- Holds a microswitch on a brass cage; datum is the cage's top centre, z up.
- Cage: on a 12.8 circle, M2 threads at -15° and 195°, holes 3.0 across and 2.2 deep at 17° and 163°. An earth tag at 255° needs bare metal.
- Switch: 12.8 x 6.5 x 5.8, back at y = 3.5, two 2.0 holes at x = ±3.25, z = 5.8. Pin eyes at z = 9.1. Button and push rod lie beyond y = 3.5.
- Adjusting screw: 5.0 head on the axis, up to z = 8.5; its O-ring needs a bore of 5.3 to 5.4.
- Plug: two 44° keys at 225° and 315°, diameters 18.6 to 21.4, descend to z = 3.8 and bring 2 N m. A boss comes down to 8.5 on the axis.
- Four leads, 1.0 across, with slack; three go to the pins, which mustn't be pulled.
- Housing bore 22.8. 250 V. 20,000 a year.

So many neighbours in one small space call for a moulding. PBT-GF30 V0 insulates, resists flame and can be heat-staked.

A 2 mm foot lies flat on the cage, placed by two 2.9 mm dowels, and takes the M2 screws; it is cut away round the earth tag. A sleeve with a 1 mm wall, 0.8 mm where it meets the switch, gives the O-ring its bore.

Everything but the pegs stops at y = 3.5, where a 1.3 mm wall carries the switch and shuts the leads off from button and rod. Two 1.9 mm pegs pass through the switch and are staked to fill its holes, with 3 mm heads. Ears on the wall have 1.2 mm holes level with the pins, which take side pull off the joints.

The outer ring, 22.2 mm across, has two 46° slots for the keys. At 2 N m each key pushes with about 100 N. Guards 12 mm high stand inside the slots and keep the leads behind them out of the keys' way. They span only 27° of each key's 44°, and the 1.3 mm left bare at either end can still catch a lead, so the leads, already soldered to the plug, must be tucked inside the guards as it comes down.

One slide forms the wall's face, pegs and lead holes.

The part in CadQuery (millimetres):

```python
"""Switch carrier, drawn with its pegs staked; they are moulded 1.9 across and 7.9 long."""

from math import cos, radians, sin, tan
import cadquery as cq

DRAFT = 0.5
BREAK = 0.3  # broken edges
POCKET_Z = 14.8
POCKET_H = 1.2
BUSH_RIM = 1.4
TRIP = 0.3
CAGE_H = 20.1
HOLE_CIRCLE = 12.8
CARRIER_SCREWS = (-15, 195)
DOWELS = (17, 163)
SWITCH_T = 5.8
SWITCH_FOOT = 1.5
SWITCH_PITCH, SWITCH_HOLE = 6.5, 2
BUTTON_SNAP = 5.5
BUTTON_REST = BUTTON_SNAP + TRIP  # 0.1 short of free, so the button keeps the rod down
PIN_EYE_Z = 1.8
SWITCH_Y = 3.5  # the switch lies beside the adjusting screw
FOOT_T, M2_CLEAR, DOWEL_D, DOWEL_L = 2, 2.2, 2.9, 2
TAG_ROOM_W, TAG_ROOM_Y = 9.2, -3
SLEEVE_D, SLEEVE_BORE, SLEEVE_H, SLEEVE_LEAD = 7.4, 5.4, 8.2, 0.5
WALL_L, WALL_T = 15.4, 1.3  # carries the switch, and shuts the leads' well off from its button and the push rod
EAR_L, EAR_H = 4.9, 2.3  # an ear on each end of the wall takes the leads' side pull and flexing off the switch's pins
LEAD_HOLE, LEAD_HOLES = 1.2, (-6.2, 6.2, -4.2)  # for the three leads to the pins, 1.0 across; level with the pins' eyes
STAKE_D, STAKE_H = 3, 0.6
RING_D, RING_BORE, RING_H, SLOT_H = 22.2, 18.6, 6.8, 3.5
KEYS = (225, 315)
SLOT_ARC = 46
GUARD_BORE, GUARD_T, GUARD_ROOT_T, GUARD_H, GUARD_ARC = 16, 1.1, 2, 12, 20  # each key runs down behind a guard, which keeps tucked-in leads out of its way
BUSH_Z = POCKET_Z + POCKET_H
CAGE_Z = BUSH_Z + BUSH_RIM
CAGE_TOP = CAGE_Z + CAGE_H
SWITCH_Z = CAGE_TOP + BUTTON_REST
LEAD_Z = SWITCH_Z + SWITCH_FOOT + PIN_EYE_Z


def turned(*points):
    """A round piece, from the (diameter, height) points of its half section."""
    return cq.Workplane("XZ").polyline([(d / 2, z) for d, z in points]).close().revolve()


def lean(height, draft=DRAFT):
    """What the draft takes off a diameter over this height."""
    return 2 * height * tan(radians(draft))


def key_slot(angle):
    """Room for one of the plug's keys, with radial flanks."""
    half = RING_D * tan(radians(SLOT_ARC / 2))
    return (
        cq.Workplane("XY", origin=(0, 0, RING_H - SLOT_H))
        .polyline([(0, 0), (RING_D, -half), (RING_D, half)])
        .close()
        .extrude(SLOT_H, taper=-DRAFT)
        .rotate((0, 0, 0), (0, 0, 1), angle)
    )


def guard(thick, height, angle):
    """A curved wall with round ends, behind one of the plug's keys."""
    middle = (GUARD_BORE + thick) / 2
    base, top = thick / 2, (thick - lean(height)) / 2
    wall = (
        cq.Workplane("XZ")
        .polyline([(middle - base, 0), (middle + base, 0), (middle + top, height), (middle - top, height)])
        .close()
        .revolve(GUARD_ARC)
    )
    end = (
        cq.Workplane("XZ", origin=(middle, 0, 0))
        .polyline([(0, 0), (base, 0), (top, height), (0, height)])
        .close()
        .revolve(180)
    )
    return (
        wall.union(end.rotate((middle, 0, 0), (middle, 0, 1), 180))
        .union(end.rotate((0, 0, 0), (0, 0, 1), GUARD_ARC))
        .rotate((0, 0, 0), (0, 0, 1), angle - GUARD_ARC / 2)
    )


def on_circle(angle):
    """A place on the cage's hole circle."""
    return HOLE_CIRCLE / 2 * cos(radians(angle)), HOLE_CIRCLE / 2 * sin(radians(angle))


# foot, with room for the earth tag on the bare cage
carrier = (
    cq.Workplane("XY")
    .circle((RING_D + RING_BORE) / 4)
    .extrude(FOOT_T)
    .cut(
        cq.Workplane("XY")
        .box(TAG_ROOM_W, RING_D, FOOT_T, centered=(True, False, False))
        .translate((0, TAG_ROOM_Y - RING_D, 0))
    )
)
carrier = carrier.union(
    turned((RING_BORE, 0), (RING_D, 0), (RING_D - lean(RING_H), RING_H), (RING_BORE + lean(RING_H), RING_H))
)
for angle in KEYS:
    carrier = carrier.cut(key_slot(angle))

# guards, joined to the ring below the slots
for thick, height in ((GUARD_ROOT_T, RING_H - SLOT_H), (GUARD_T, GUARD_H)):
    for angle in KEYS:
        carrier = carrier.union(guard(thick, height, angle))
carrier = carrier.faces(">Z").edges().fillet(BREAK)

carrier = carrier.union(cq.Workplane("XY").circle(SLEEVE_D / 2).extrude(SLEEVE_H, taper=DRAFT))

# wall, joined to the ring
for length, height in ((RING_BORE, RING_H), (WALL_L, SLEEVE_H + EAR_H)):
    carrier = carrier.union(
        cq.Workplane("XY", origin=(0, SWITCH_Y, 0)).rect(length, 2 * WALL_T).extrude(height, taper=DRAFT)
    )

# between the ears, room for the plug's boss
carrier = carrier.cut(
    cq.Workplane("XY", origin=(0, SWITCH_Y, SLEEVE_H))
    .rect(WALL_L - 2 * EAR_L, 2 * WALL_T)
    .extrude(EAR_H, taper=-DRAFT)
)

carrier = carrier.cut(
    cq.Workplane("XZ", origin=(0, SWITCH_Y, 0))
    .pushPoints([(x, LEAD_Z - CAGE_TOP) for x in LEAD_HOLES])
    .circle(LEAD_HOLE / 2)
    .extrude(WALL_T)
)

# the switch's side of the wall is flat
carrier = carrier.cut(
    cq.Workplane("XZ", origin=(0, SWITCH_Y, 0)).rect(2 * RING_D, 2 * RING_D).extrude(-RING_D)
)

carrier = carrier.cut(
    turned(
        (0, 0),
        (SLEEVE_BORE + SLEEVE_LEAD, 0),
        (SLEEVE_BORE, SLEEVE_LEAD),
        (SLEEVE_BORE - lean(SLEEVE_H), SLEEVE_H),
        (0, SLEEVE_H),
    )
)
carrier = carrier.cut(
    cq.Workplane("XY").pushPoints([on_circle(a) for a in CARRIER_SCREWS]).circle(M2_CLEAR / 2).extrude(FOOT_T)
)
carrier = carrier.union(
    cq.Workplane("XY").pushPoints([on_circle(a) for a in DOWELS]).circle(DOWEL_D / 2).extrude(-DOWEL_L)
)

set_pegs = ((SWITCH_HOLE, 0, SWITCH_T), (STAKE_D, SWITCH_T, STAKE_H))  # heat-staking swells them to fill the switch's holes
for d, start, length in set_pegs:
    carrier = carrier.union(
        cq.Workplane("XZ", origin=(0, SWITCH_Y + start, 0))
        .pushPoints([(side * SWITCH_PITCH / 2, SWITCH_Z - CAGE_TOP) for side in (-1, 1)])
        .circle(d / 2)
        .extrude(-length)
    )

result = carrier
```
